- Holds a thermal camera's germanium window from behind and brings heat to its edge, against dew and ice.
- Datum: the window's rear face, distances backward.
- Window: 50 mm across, 2 thick, with 44 mm to stay clear. An O-ring seals its front.
- It sits in a plastic ring with a bore of 50.2. The ring's rear face is at 8 mm, 72 mm across, with three M3 threads on a 63 mm circle.
- The lens, 41 mm across, comes up to 5 mm behind the window. The camera's body begins at 40 mm.
- Heater: a foil band, 6.5 W, 9 mm wide, made to be bonded round a 54 mm cylinder.
- Dry side of the window.
- 150 a year.

Heat has to travel from a band round the outside to the rim of a window, so the mount is a short aluminium tube with a flange. 6061 conducts well and turns cleanly.

The front nose is 50 mm across with a 45 mm bore, and 8 mm long. It touches the window's rim just as the flange meets the plastic ring, so the O-ring's squeeze is set by the parts and not by the fitter. The bore clears the lens by 2 mm all round.

Behind the 2.5 mm flange is a 54 mm spigot, 11 long, for the 9 mm band. From the band's middle to the window is 16 mm, through at least 373 mm² of metal. At 6.5 W that costs 6.5 × 0.016 / (167 × 0.000373) = 1.7 K. Three 3.4 mm holes take the screws.

The model, in FreeCAD:

```python
"""Heater mount. z runs forward, and the window's rear face lies at z = 2."""

import math
import FreeCAD as App
import Part
from FreeCAD import Vector

CLEAR = {3: 3.4, 4: 4.5, 5: 5.5, 6: 6.6, 8: 9}
LEAD_IN = 0.5
IRIS_D = 44
GERMANIUM_D = 50
HEATER_D = 54
MOUNT_FLANGE = (70, 2.5)
MOUNT_PCD = 63


def spots(points, z=0):
    return [Vector(x, y, z) for x, y in points]


def circle_of(diameter, count, start=0):
    turns = [math.radians(start + 360 * k / count) for k in range(count)]
    return [(diameter / 2 * math.cos(a), diameter / 2 * math.sin(a)) for a in turns]


def turned(profile):
    """Revolves (radius, z) corners about z."""
    points = [Vector(r, 0, z) for r, z in profile]
    face = Part.Face(Part.makePolygon(points + points[:1]))
    return face.revolve(Vector(0, 0, 0), Vector(0, 0, 1), 360)


def broken(profile):
    """A profile in which a third number at a corner has become a chamfer of that size."""
    points = []
    for before, p, after in zip(profile[-1:] + profile[:-1], profile, profile[1:] + profile[:1]):
        if len(p) > 2:
            for q in (before, after):
                step = Vector(q[0] - p[0], q[1] - p[1], 0).normalize() * p[2]
                points.append((p[0] + step.x, p[1] + step.y))
        else:
            points.append(p)
    return points


def bore(shape, places, d, depth):
    """Holes that run into the metal against each place's z."""
    return shape.cut([Part.makeCylinder(d / 2, depth, place - Vector(0, 0, depth)) for place in places])


GERMANIUM_Z = 2
SLEEVE_Z = -6
MOUNT_BACK, MOUNT_SCREWS = SLEEVE_Z - MOUNT_FLANGE[1], circle_of(MOUNT_PCD, 3, 30)


def heater_mount_profile():
    hole, seat, rim = IRIS_D / 2 + 0.5, GERMANIUM_D / 2, MOUNT_FLANGE[0] / 2
    return broken([(hole, MOUNT_BACK - 11), (HEATER_D / 2, MOUNT_BACK - 11, LEAD_IN), (HEATER_D / 2, MOUNT_BACK), (rim, MOUNT_BACK), (rim, SLEEVE_Z), (seat, SLEEVE_Z),
                   (seat, GERMANIUM_Z, LEAD_IN), (hole, GERMANIUM_Z)])


def make_heater_mount():
    mount = turned(heater_mount_profile())
    return bore(mount, spots(MOUNT_SCREWS, SLEEVE_Z), CLEAR[3], MOUNT_FLANGE[1])


result = make_heater_mount()
Part.show(result)
```
